Above the drive board of a robot's elbow joint, something has to steady the cable tube, carry the angle sensor and anchor the wires. Angles and radii are from the joint's axis.
- Support: three M3 hexagon standoffs, 5.5 mm across flats, at 35 mm radius, at 60, 180 and 300°.
- The tube is 12 mm thick and turns slowly. It runs in a bought clip bush that snaps into a 14 mm hole in 1.5 mm sheet.
- Sensor: hangs underneath at 12 mm radius, 150°, on two M2 screws 8 mm apart, across the radius.
- Wire tie: pushes into a 3.2 mm hole at 11.5 mm radius, -21°.
- Plugs are pulled upward past the part: power plugs on the 0° side from 24 mm off the axis, and a motor plug, 12.4 x 4 mm, centred at x 3, y -28. A 12 mm solenoid stands at 31 mm radius, 120°.

Make 400 a year.

The clip bush fixes the sheet at 1.5 mm, and nothing here needs a bend, so the part is a flat laser-cut blank. Aluminium 5052-H32 is stiff enough for a sensor, a tie and a slow tube. The centre hole is reamed to 14 mm so that the bush sits without play.

A full disc would cover the plugs. Instead, a hub of 32 mm diameter holds everything near the axis, and three arms 6.6 mm wide run out to the standoffs. Their round ends just cover the hexagons, and the screw holes are 3.2 mm. The power plugs stay clear of the hub by 8 mm, and the motor plug and solenoid come up between the arms.

The hub's size follows from its holes. The tie's hole keeps 2.9 mm of metal on its inner and outer side, and the sensor's two 2.4 mm holes keep 2.1 mm to the edge. Fillets of 2 mm join arms and hub.

CAD program (build123d, mm):

```python
"""Medium cable plate."""

import math
from collections import namedtuple
from dataclasses import dataclass
from build123d import *

TIGHT = 0.006
SEAM_GAP = 1
BAND_GROOVE = 1.2
BAND_STRETCH = 1
CLEAR = {2: 2.4, 3: 3.4, 4: 4.5, 6: 6.6, 8: 9}
LEAD_NOTCH = 7
TAIL_IN_SEAL = 3
CLIP_GROOVE = 1.3
CLIP_LAND = 1.3
POST_ROOM = 5
SPIDER_T = 1.5
SPIDER_ARM = 6
REAR_BEARING_TOP = 4
TUBE_STEP = 0.5
TIE_HOLE = 3.2
PIN_WAIST_D = 3
STAR_ROOM = 0.5
READER_SCREWS = 8
POWER_WIRE = 2.7
CAN_WIRE = 2.2
Lead = namedtuple("Lead", "d colour plug socket lay")  # socket: from the board's flat edge; lay: its place in the bundle
BUS = {"Supply": Lead(POWER_WIRE, "red", "Power", (-4.5, 3.75), (0.8, 1.45)), "Return": Lead(POWER_WIRE, "black", "Power", (-4.5, 11.25), (-1.6, 0)),
       "CAN": Lead(CAN_WIRE, "yellow", "CAN", (-6.5, 18.5), (0.8, -1.45))}


@dataclass(frozen=True)
class Module:
    """A joint module. Its z runs from the output to the cap, its x out of the side port, and they cross at its origin."""
    name: str
    r: float  # barrel
    front: float  # output end of the housing
    port: float  # end of the side port
    rim: float  # slanted cap seam, at the axis
    rise: float  # and how much higher it lies at the port
    top: float  # cap
    edge: float  # radius round the cap's top
    facets: tuple  # flats on the cap's edge
    posts: tuple  # standoff columns and cap screws
    post_r: float
    seat_r: float  # from here on: the port's socket
    seat_depth: float
    band_w: float
    seam_screw: tuple  # thread, length
    screws: int  # in each ring of screws
    cavity_r: float  # cable room in the port
    cavity_x: float
    gear: int  # strain wave size
    gear_r: float
    gear_flange: float
    gear_body_r: float
    gear_bolt_r: float
    gear_screw: int
    output_r: float
    output_bolt_r: float
    output_screw: tuple
    spline_r: float
    spline_w: float
    seal: tuple  # outside, width
    tail_seal: tuple  # bore, outside, width
    bearing: tuple  # number, bore, outside, width, inner ring's outside
    preload: tuple  # wave washer: waves, newtons
    slip: tuple  # the brake star's wave spring: thickness, newtons
    floor: float  # of the motor's room
    stator_r: float
    stack: float
    winding: float
    stator_bore_r: float
    magnet_bore_r: float
    deck: float
    tube_r: float
    tube_bore_r: float
    brake_at: float
    leads_at: float
    encoder_at: float
    phase_wire: float  # diameter
    motor: tuple  # N m, A, rpm
    torque: tuple  # continuous and peak, at the joint
    amps: float  # at the continuous torque

    slant = property(lambda m: math.degrees(math.atan2(m.rise, m.r)))
    seam = property(lambda m: Plane(Pos(0, 0, m.rim) * Rot(0, -m.slant, 0)))
    mouth = property(lambda m: Pos(m.port, 0, 0) * Rot(0, 90, 0))
    groove_r = property(lambda m: m.r - BAND_GROOVE)
    band_r = property(lambda m: m.groove_r - BAND_STRETCH)
    star_r = property(lambda m: m.pin_r - PIN_WAIST_D / 2 - STAR_ROOM)
    chamber_r = property(lambda m: m.post_r + POST_ROOM)
    gear_seat = property(lambda m: m.front + m.gear_flange + 0.5)
    output_z = property(lambda m: m.front - SEAM_GAP / 2)
    flange_z = property(lambda m: m.front - SEAM_GAP - m.seat_depth)
    flange_grip = property(lambda m: m.output_z - m.flange_z - m.output_screw[0] - 0.5)
    hub_r = property(lambda m: m.tail_seal[1] / 2 + 2)
    tail_r = property(lambda m: m.tail_seal[0] / 2)
    tail_end = property(lambda m: m.gear_seat - TAIL_IN_SEAL)
    tail_seal_z = property(lambda m: m.gear_seat - m.tail_seal[2])
    shaft_r = property(lambda m: m.bearing[1] / 2)
    journal_r = property(lambda m: m.shaft_r + TIGHT)
    nose_r = property(lambda m: m.shaft_r - 0.5)
    flat = property(lambda m: m.nose_r - 0.6)
    bearing_r = property(lambda m: m.bearing[2] / 2)
    front_bearing = property(lambda m: m.floor - m.bearing[3])
    rear_bearing = property(lambda m: m.deck + REAR_BEARING_TOP - m.bearing[3])
    web = property(lambda m: m.front_bearing - m.seal[1] - 1.5)
    gear_back = property(lambda m: m.web - 0.5)
    wave_z = property(lambda m: m.gear_back - m.spline_w)
    nose_end = property(lambda m: m.wave_z - CLIP_GROOVE - CLIP_LAND)
    case_ring_r = property(lambda m: m.gear_body_r - 3)
    stack_z = property(lambda m: m.floor + 1 + m.winding)
    pin_r = property(lambda m: m.stator_r + 1)
    riser_r = property(lambda m: m.pin_r + 0.5 + LEAD_NOTCH / 2)
    board_r = property(lambda m: m.chamber_r - 0.5)
    board_flat = property(lambda m: m.cavity_x - 1.5)
    ring_seat_r = property(lambda m: m.tube_r - TUBE_STEP)
    tie_r = property(lambda m: m.ring_seat_r + 5.5)
    spider_hub = property(lambda m: m.tie_r + 4.5)
    incremental_x = property(lambda m: -m.nose_r - 4.5)
    reader_r = property(lambda m: m.ring_seat_r + 6)


MEDIUM = Module(
    "Medium", r=43.5, front=-52, port=62, rim=38.5, rise=7.5, top=61, edge=5, facets=(110, 250), posts=(60, 180, 300), post_r=35,
    seat_r=38, seat_depth=10, band_w=13, seam_screw=(3, 10), screws=8, cavity_r=30, cavity_x=35,
    gear=17, gear_r=40, gear_flange=12, gear_body_r=32, gear_bolt_r=36, gear_screw=16, output_r=27, output_bolt_r=20, output_screw=(4, 16),
    spline_r=21.5, spline_w=7, seal=(26, 4), tail_seal=(17, 23, 3), bearing=(6804, 20, 32, 7, 23.8), preload=(4, 110), slip=(0.4, 110),
    floor=-9, stator_r=30, stack=10, winding=4.5, stator_bore_r=21.5, magnet_bore_r=16.5, deck=12, tube_r=6.5, tube_bore_r=5,
    brake_at=120, leads_at=240, encoder_at=150, phase_wire=1.6, motor=(0.5, 5.5, 4000), torque=(32, 70), amps=5.5)


def polar(r, angle):
    return r * math.cos(math.radians(angle)), r * math.sin(math.radians(angle))


def circle_of(r, angles, z):
    return [Pos(*polar(r, a), z) for a in angles]


def bus_socket(m, lead, side):
    """side is 1 for the wires from the port, -1 for those from the cable tube."""
    return m.board_flat + lead.socket[0], side * lead.socket[1]


def reader_place(m):
    return Rot(0, 0, m.encoder_at) * Pos(m.reader_r, 0)


def reader_screws(m):
    return [reader_place(m) * Pos(0, side * READER_SCREWS / 2) for side in (1, -1)]


def tie_place(m):
    """Under the harness's arch from the cable tube to its sockets, with x along the harness."""
    x, y = bus_socket(m, BUS["Return"], -1)
    return Rot(0, 0, math.degrees(math.atan2(y, x))) * Pos(m.tie_r, 0)


def spider_sketch(m):
    with BuildSketch() as spider:
        Circle(m.spider_hub)
        with Locations(*[Rot(0, 0, a) * Pos(m.post_r / 2, 0) for a in m.posts]):
            SlotCenterToCenter(m.post_r, SPIDER_ARM + 0.6)
        fillet([v for v in spider.vertices() if abs(math.hypot(v.X, v.Y) - m.spider_hub) < 0.01 and v.Y], 2)
    return spider.sketch


m = MEDIUM

with BuildPart() as part:  # steadies the cable tube, and carries the absolute reader and the harness tie
    extrude(spider_sketch(m), amount=SPIDER_T)
    Hole(m.ring_seat_r + 1)
    with Locations(*circle_of(m.post_r, m.posts, 0)):
        Hole(3.2 / 2)
    with Locations(*reader_screws(m)):
        Hole(CLEAR[2] / 2)
    with Locations(tie_place(m)):
        Hole(TIE_HOLE / 2)

result = part.part
```
